A surgical hand tool takes its cord in at the rear. This piece anchors the cord there and closes the dry motor room. Positions run forward from the housing's rear face.

- A threaded collar turns round the piece: bore 16.1 mm, from −7.5 to 10.5. Its front face pushes the piece forward with 750 N.
- The housing's bore is 19 mm. At 12.3 a tube, 16.6 mm inside and 18.8 outside, takes the thrust. Its slot, 4.763 mm wide and 6.2 mm long, can stop the piece from turning.
- The 6.4 mm silicone-jacketed cord carries a crimp ring, 9 mm across and 4 mm long, and may be pulled with 100 N.
- A silicone strain relief, 18 mm across, will be moulded on behind −7.5. It also lines the cord's hole.
- Inside, the cord's leads need a slack loop about 12 mm across.
- Saline and steam at 134 °C outside; nothing may pass along the collar's bore.

Quantity: 2,000 a year.

This is a turned piece with one milled tongue, in aluminium 6061, black anodised against washing and saline.

The body is 16 mm in diameter and runs in the collar. At 10.5 it steps up to an 18.8 mm flange, on which the collar pushes. A groove with a 14.5 mm root takes a 1 mm O-ring, squeezed by 20% in the collar's bore. A tongue 4.6 mm wide and 6 mm long enters the tube's slot, so the cord does not twist when the collar is tightened.

Inside, a 12.5 mm room holds the loop of leads. Its floor is the shoulder for the crimp ring. Round the 7.8 mm cord hole the ring bears on 15.8 mm², so 100 N gives 6 MPa.

Behind −7.5 a tail 11.5 mm in diameter and 10 mm long carries the strain relief. Two grooves, 2 mm wide and 0.85 mm deep, let the silicone key on as well as bond. The hole leaves 0.7 mm round the cord for the silicone lining.

CAD program (FreeCAD, mm):

```python
"""Cord insert."""

import FreeCAD as App
import Part
from FreeCAD import Vector

CARRIER_D = 18.8
JACKET_X = 12.3
JACKET_BORE = 16.6
TONGUE_W = 4.6
INSERT_TONGUE = 6
COLLAR_L = 7.5
RELIEF_X = -COLLAR_L
COLLAR_END = 10.5
TAIL_OD, BARB_L, BARB_GROOVES = 11.5, 10, [(-8, 2, 9.8), (-4, 2, 9.8)]
CORD_HOLE, LINER_L = 7.8, 2  # the silicone lines the cord's hole
INSERT_D, INSERT_GROOVE, INSERT_ROOM, INSERT_MOUTH, INSERT_FLOOR = 16, (-6.5, 1.3, 14.5), 12.5, 1.2, RELIEF_X + LINER_L

X_AXIS = Vector(1, 0, 0)


def revolved(outline):
    """Turns an outline about the x axis; it is closed along that axis."""
    points = [(outline[0][0], 0), *outline, (outline[-1][0], 0), (outline[0][0], 0)]
    wire = Part.makePolygon([Vector(x, r, 0) for x, r in points])
    return Part.Face(wire).revolve(Vector(0, 0, 0), X_AXIS, 360)


def grooved(x, width, root):
    """The ring that a groove takes away."""
    start = Vector(x, 0, 0)
    return Part.makeCylinder(root, width, start, X_AXIS).cut(Part.makeCylinder(root / 2, width, start, X_AXIS))


def make_tongue(length):
    """A strip as thick as the tube's wall, on the -z side."""
    origin = Vector(0, 0, 0)
    tube = Part.makeCylinder(CARRIER_D / 2, length, origin, X_AXIS).cut(
        Part.makeCylinder(JACKET_BORE / 2, length, origin, X_AXIS))
    strip = Part.makeBox(length, TONGUE_W, CARRIER_D, Vector(0, -TONGUE_W / 2, -CARRIER_D))
    return tube.common(strip)


def cord_tail(x):
    """The tail that a strain relief is moulded on, behind a face at x: its outline and grooves."""
    return [(x - BARB_L, TAIL_OD / 2), (x, TAIL_OD / 2)], [(x + at, width, root) for at, width, root in BARB_GROOVES]


INSERT = [*cord_tail(RELIEF_X)[0], (RELIEF_X, INSERT_D / 2), (COLLAR_END, INSERT_D / 2), (COLLAR_END, CARRIER_D / 2), (JACKET_X, CARRIER_D / 2)]
INSERT_INSIDE = [(JACKET_X, INSERT_ROOM / 2 + INSERT_MOUTH), (JACKET_X - INSERT_MOUTH, INSERT_ROOM / 2), (INSERT_FLOOR, INSERT_ROOM / 2)]

body = revolved(INSERT)
for groove in (INSERT_GROOVE, *cord_tail(RELIEF_X)[1]):
    body = body.cut(grooved(*groove))
body = body.cut(revolved(INSERT_INSIDE))
cord_hole = Part.makeCylinder(CORD_HOLE / 2, LINER_L + BARB_L, Vector(INSERT_FLOOR, 0, 0), Vector(-1, 0, 0))
body = body.cut(cord_hole)
body = body.fuse(make_tongue(INSERT_TONGUE).translated(Vector(JACKET_X, 0, 0)))

result = body.removeSplitter()
Part.show(result)
```
